Fifteen tool circuits cross a robot coupling through one insulating block. Datum: the plate's axis, z = 0 on the block's face.
- Pocket, its walls 0.15 outside these lines: 27.6 wide from y -16 to the rim, radius 31.75; ledges at z -6. Below them only the outline (±13.8, -26), (±9.2, -21.5), (±7, -16) is open, to z -12.3. Corners R3.2.
- M2.5 cap screws at (±11, -19), heads sunk, in steel sleeves 3.55 across, 3 long.
- Pads: heads 2 across, 1 thick; shanks 1.514, to z -3; rows of 4, 5 and 6, 3.2 pitch, at y -17.9, -20.67, -23.44.
- Connector on y -31.75, centred at z -8.2: flange 23.8 x 5.1, rear body 14.2 x 4.4 x 3, 2-56 posts 18.16 apart, square nuts 4.76 x 1.6.
- Leads are soldered and potted from behind.
- 120 V DC, dry; 400 a year.

The pads lie 0.9 mm from the inner edge, so the plastic must resist tracking: glass-filled V0 PBT of CTI 600. At 400 a year it is milled from plate, which needs no draft.

The block is 12.1 mm thick. Two ears, 6 deep, rest on the ledges, and a keel passes between them. Notches 3 mm deep sink the screw heads and leave ears as thick as the sleeves are long.

Pads press into 1.5 mm holes with 2.05 mm counterbores, in a floor 3 mm thick. Behind it a wiring room follows the pads at 1.05 mm from their centres. That leaves a wall of just 0.85 mm toward the axis, as the pads' places allow no more.

The end wall is 3.2 mm thick, with a 14.4 x 4.6 window for the connector's rear body. A 2.1 mm slot behind it takes both nuts, and its floor stops them turning. A wider bay opens the room for the outer leads and the soldering iron.

The model, in FreeCAD:

```python
"""Contact housing."""

import FreeCAD as App
import Part
from FreeCAD import Vector
from math import radians, sin, sqrt

BODY_D, BODY_T = 63.5, 12.5
BLOCK_W = 27.6
BLOCK_END_W, BLOCK_IN, BLOCK_OUT, BLOCK_R = 23.8, -16, -BODY_D / 2, 3.2
BLOCK_SUNK = 0.2
WINDOW_PLAY = 0.1
BLOCK_T = BODY_T - 2 * BLOCK_SUNK
BLOCK_RIM = -sqrt((BODY_D / 2) ** 2 - (BLOCK_W / 2) ** 2)
NOTCH_X, NOTCH_Y, NOTCH_R, NOTCH_DEPTH = 8, -21.7, 2.5, 3
EAR_DEPTH = 6  # two ears rest on ledges, and a keel goes through between them
EARS = [(BLOCK_W / 2, BLOCK_IN)]
KEEL = [(BLOCK_W / 2, -26), (9.2, -21.5), (7, BLOCK_IN)]  # corners, from the rim inward
CAP_X, CAP_Y = 11, -19
CAP_PLACES = [(CAP_X, CAP_Y), (-CAP_X, CAP_Y)]
SLEEVE_HOLE = 3.6
ROOM_TOP = -3
ROOM_MARGIN = 1.05
ROOM_NECK_W = 13
END_WALL = 3.2  # between the connector's flange and the nuts of its posts
ROOM_OUT = BLOCK_OUT + END_WALL
PAD_PITCH = 3.2
PAD_ROWS = (4, 5, 6)
PAD_Y = -17.9
PAD_HEAD_T = 1
PAD_SEAT = 2.05
PAD_HOLE = 1.5
PAD_ROW_PITCH = PAD_PITCH * sin(radians(60))
PADS = [((i - (n - 1) / 2) * PAD_PITCH, PAD_Y - row * PAD_ROW_PITCH) for row, n in enumerate(PAD_ROWS) for i in range(n)]
PLUG_Z = -8.2
FLANGE_HOLE = 2.35
BACK_W = 14.2
BACK_H = 4.4
BACK_R = 1.2
POST_SPAN = 18.16
NUT_AF = 4.76
NUT_FLOOR = PLUG_Z + NUT_AF / 2

X, Y, Z = Vector(1, 0, 0), Vector(0, 1, 0), Vector(0, 0, 1)


def mirrored(half):
    """The corners of a whole outline from those of its right half."""
    return half + [(-x, y) for x, y in reversed(half)]


def edges_along(shape, axis):
    """The straight edges of a prism that run along an axis."""
    return [e for e in shape.Edges if abs(e.tangentAt(e.FirstParameter).dot(axis)) > 0.999]


def block(corners, depth):
    """The contact housing at the level of its EARS or of its KEEL, from the top down to a depth."""
    outline = mirrored([(BLOCK_END_W / 2, BLOCK_OUT), (BLOCK_W / 2, BLOCK_RIM), *corners])
    points = [Vector(x, y, -depth) for x, y in outline]
    prism = Part.Face(Part.makePolygon(points + points[:1])).extrude(Z * depth)
    # The corners at the rim stay sharp
    return prism.makeFillet(BLOCK_R, [e for e in edges_along(prism, Z) if e.CenterOfMass.y > BLOCK_RIM + 1])


def grown_prism(corners, margin):
    """A prism, BLOCK_T high, around a convex counterclockwise outline, with a round margin."""
    points = [Vector(x, y, 0) for x, y in corners]
    edges = []
    for i, p in enumerate(points):
        before, after = points[i - 1], points[(i + 1) % len(points)]
        m = (p - before).cross(Z).normalize()
        n = (after - p).cross(Z).normalize()
        middle = (m + n).normalize()
        edges.append(Part.LineSegment(before + m * margin, p + m * margin).toShape())
        edges.append(Part.Arc(p + m * margin, p + middle * margin, p + n * margin).toShape())
    return Part.Face(Part.Wire(edges)).extrude(Z * BLOCK_T)


def wiring_room():
    """The wiring room follows the field of pads, and a neck leads to the connector."""
    field = grown_prism(mirrored([PADS[-1], PADS[PAD_ROWS[0] - 1]]), ROOM_MARGIN)
    neck = Part.makeBox(ROOM_NECK_W, PADS[-1][1] - ROOM_OUT + ROOM_MARGIN, BLOCK_T, Vector(-ROOM_NECK_W / 2, ROOM_OUT, 0))
    neck = neck.makeFillet(ROOM_MARGIN, edges_along(neck, Z))
    return field.fuse(neck).removeSplitter()


def nut_slot():
    """One slot behind the end wall takes both nuts."""
    length = POST_SPAN + NUT_AF
    slot = Part.makeBox(length, 2 * ROOM_MARGIN, BLOCK_T, Vector(-length / 2, ROOM_OUT, 0))
    ends = [Part.makeCylinder(ROOM_MARGIN, BLOCK_T, Vector(x, ROOM_OUT + ROOM_MARGIN, 0)) for x in (-length / 2, length / 2)]
    return slot.multiFuse(ends).removeSplitter()


def lead_bay():
    """Down to the nuts' floor the neck is opened, for the outer leads and the soldering iron"""
    return grown_prism(mirrored([((POST_SPAN + FLANGE_HOLE) / 2, ROOM_OUT + ROOM_MARGIN), PADS[-1]]), ROOM_MARGIN)


POST_PLACES = [Vector(POST_SPAN / 2, BLOCK_OUT, PLUG_Z), Vector(-POST_SPAN / 2, BLOCK_OUT, PLUG_Z)]

housing = block(EARS, EAR_DEPTH).fuse(block(KEEL, BLOCK_T)).removeSplitter()

# Corner notches and holes for the two screws
notch = Part.makeBox(BLOCK_W, BLOCK_W, NOTCH_DEPTH, Vector(NOTCH_X, NOTCH_Y, -NOTCH_DEPTH))
notch = notch.makeFillet(NOTCH_R, edges_along(notch, Z))
housing = housing.cut([notch, notch.mirror(Vector(0, 0, 0), X)])
housing = housing.cut([Part.makeCylinder(SLEEVE_HOLE / 2, BLOCK_T, Vector(x, y, -BLOCK_T)) for x, y in CAP_PLACES])

# Pad seats, and the wiring room behind them
housing = housing.cut([Part.makeCylinder(PAD_HOLE / 2, BLOCK_T, Vector(x, y, -BLOCK_T)) for x, y in PADS])
housing = housing.cut([Part.makeCylinder(PAD_SEAT / 2, PAD_HEAD_T, Vector(x, y, -PAD_HEAD_T)) for x, y in PADS])
housing = housing.cut(wiring_room().translated(Vector(0, 0, ROOM_TOP - BLOCK_T))).removeSplitter()

# Window for the connector, holes for its posts, slot for their nuts, bay for its leads
window_w, window_h = BACK_W + 2 * WINDOW_PLAY, BACK_H + 2 * WINDOW_PLAY
window = Part.makeBox(window_w, END_WALL + ROOM_MARGIN, window_h, Vector(-window_w / 2, BLOCK_OUT, PLUG_Z - window_h / 2))
window = window.makeFillet(BACK_R + WINDOW_PLAY, edges_along(window, Y))
housing = housing.cut(window)
housing = housing.cut([Part.makeCylinder(FLANGE_HOLE / 2, END_WALL, place, Y) for place in POST_PLACES])
nut_room = nut_slot().fuse(lead_bay()).removeSplitter()
housing = housing.cut(nut_room.translated(Vector(0, 0, NUT_FLOOR - BLOCK_T)))

result = housing.removeSplitter()
Part.show(result)
```
